Job: hold the outer ring of a thrust bearing in its seat, against 2,600 N that tries to pull it out. The bearing is 45 mm across and its outer ring starts at 28 mm. Its face stands 1 mm proud of the end plate around it. The plate has six M3 threads on a 52 mm circle, equally spaced.

A 20 mm screw turns through the middle. The pocket in the body leaves a radius of 29.5 mm and 10 mm of depth from the plate, screw heads included. The bearing is greased for life and the space is closed, with a film of oil at most. One per axis, 1,000 a year. It must clamp firmly whatever the small errors in the seat's depth.

All the clamping force must reach the bearing and none the plate. So the ring has a shallow recess, 45.1 across, whose floor presses on the bearing while a rim 0.8 high reaches down around it. The bearing stands 1 mm proud, which leaves 0.2 under the rim to absorb errors in the seat's depth.

I turn it from C45 steel: rim, recess and bore come from one chucking, and black finish is enough in a closed space. It is 58 across, just inside the pocket, and 4 thick above the recess. With 3 mm screw heads it ends 8 mm from the plate.

The 35 bore bears on the outer ring over 5 mm and stays clear of the turning parts. Each of six M3 screws carries 2,600 / 6 = 433 N of thrust.

CAD program (OpenSCAD, mm):

```openscad
// Clamp ring. Its recess centres on the fixed bearing; the floor of that, at z = 0, presses the outer ring against its shoulder.

$fn = 96;
eps = 0.01;

CLEARANCE = 3.4;  // M3
FIXED_D = 45;
RING_D = 58;
RING_BORE = 35;
RING_T = 4;
RING_RIM = 0.8;
RING_PCD = 52;
RING_RECESS_D = FIXED_D + 0.1;

bore = RING_BORE / 2;
recess = RING_RECESS_D / 2;
rim = RING_D / 2;
c = 0.3;

difference() {
    rotate_extrude()
        polygon([
            [bore, 0],
            [recess, 0],
            [recess, c - RING_RIM],
            [recess + c, -RING_RIM],
            [rim, -RING_RIM],
            [rim, RING_T],
            [bore, RING_T]
        ]);

    for (a = [0:60:300])
        rotate([0, 0, a])
            translate([RING_PCD / 2, 0, -RING_RIM - eps])
                cylinder(d = CLEARANCE, h = RING_T + RING_RIM + 2 * eps);
}
```
